- A weatherproof housing for a robot's zoom camera; it tilts through 180°.
- Datum: the tilt axis, midway between its two supports; y is ahead, along the lens.
- Supports: flat faces 55 mm to each side. Left, seen from the front: a hollow drive shaft with three M4 threads on a 26 mm circle; the leads come through its 11 mm bore. Right: a bearing sleeve, held by one M6 screw on the axis.
- Camera: 50 wide, from y = 18 to 82, from 30 mm below the axis to 26 above; lens 46 mm across, to y = 97. M4 threads in its base at y = 25 and 70.
- Window: glass disc, 56 × 3 mm.
- Lamp: 50 × 80 mm, on the upper side.
- Leads need a free loop and a plug behind the camera.
- Nothing may pass 120 mm from the axis.
- Torque: 5 N m, 8 N m at the peak. Rain.
- Yearly need: 40.

The case must stay tight and also carry both tilt supports, so I mill it from one block of 6061. A folded box would need welded seams and added bosses.

It is 110 mm wide to meet the supports, 215 mm long and 76 mm deep. Its corners then sweep a 114 mm radius, inside the 120 mm limit. The tilt axis is at the middle of the length, and the space behind the camera takes the plug and the loop.

One whole side is open, so camera and leads go in from there. A gasketed lid with the lamp closes it on six M4 threads. The side walls are 9 mm thick, and the ends and floor 8 mm. That gives the gasket a wide land and the screws enough metal.

The window lies in a recess 3 mm deep over a 48 mm opening, flush with the front. Leads enter on the tilt axis by a 12 mm hole, where tilting only twists them.

The part in CadQuery (millimetres):

```python
"""Camera case. About the tilt axis: open toward +Z, the lens looks along -Y."""

import math
import cadquery as cq


def ring(circle, count, start=0):
    """Places evenly spaced on a pitch circle."""
    turns = [math.radians(start + 360 * k / count) for k in range(count)]
    return [(circle / 2 * math.cos(t), circle / 2 * math.sin(t)) for t in turns]


def grid(us, vs):
    return [(u, v) for u in us for v in vs]


def pair(half, middle=0):
    return (middle - half, middle + half)


PITCH = {3: 0.5, 4: 0.7, 5: 0.8, 6: 1, 8: 1.25, 10: 1.5, 16: 1.5, 20: 1.5, 22: 1.5}
CLEAR = {3: 3.4, 4: 4.5, 5: 5.5, 6: 6.6, 8: 9, 10: 11}
TILT_HUB_BOLTS = ring(26, 3, 90)
CAMERA_X, CAMERA_Y, CAMERA_L = (42, 152), 38, 215
CAMERA_LID_BOLTS = grid(pair(50), (-102, 0, 102))
CAMERA_BOLTS = grid([0], (-70, -25))
HEAD_WALL = 8
WINDOW = (56, 3)
MIDDLE = [(0, 0)]


def drilled(face, places, d, depth):
    """Round cutters from a workplane; a negative depth runs against its normal."""
    return face.pushPoints(places).circle(d / 2).extrude(depth)


def tapped(face, places, m, depth):
    """A blind thread over a core hole that is two and a half pitches deeper."""
    core = drilled(face, places, round(m - PITCH[m] + 0.01, 1), -(depth + 2.5 * PITCH[m]))
    return drilled(face, places, m, -depth).union(core)


half = (CAMERA_X[1] - CAMERA_X[0]) / 2

top = cq.Workplane("XY", origin=(0, 0, CAMERA_Y))
bottom = cq.Workplane("XY", origin=(0, 0, -CAMERA_Y))
front = cq.Workplane("XZ", origin=(0, -CAMERA_L / 2, 0))
left = cq.Workplane("YZ", origin=(-half, 0, 0))
right = cq.Workplane("YZ", origin=(half, 0, 0))

pocket = (
    cq.Workplane("XY", origin=(0, 0, HEAD_WALL - CAMERA_Y))
    .rect(2 * (half - HEAD_WALL) - 2, CAMERA_L - 2 * HEAD_WALL)
    .extrude(2 * CAMERA_Y)
    .edges("|Z")
    .fillet(12)
)

result = (
    cq.Workplane("XY")
    .box(2 * half, CAMERA_L, 2 * CAMERA_Y)
    .edges("|Z")
    .fillet(6)
    .cut(pocket)
    .cut(tapped(top, CAMERA_LID_BOLTS, 4, 9))
    .cut(drilled(bottom, CAMERA_BOLTS, CLEAR[4], HEAD_WALL))
    .cut(drilled(front, MIDDLE, WINDOW[0] + 0.2, -WINDOW[1]))
    .cut(drilled(front, MIDDLE, WINDOW[0] - 8, -HEAD_WALL))
    .cut(drilled(left, TILT_HUB_BOLTS, CLEAR[4], HEAD_WALL + 1))
    .cut(drilled(left, MIDDLE, 12, HEAD_WALL + 1))
    .cut(drilled(right, MIDDLE, 6, -(HEAD_WALL + 1)))
)
```
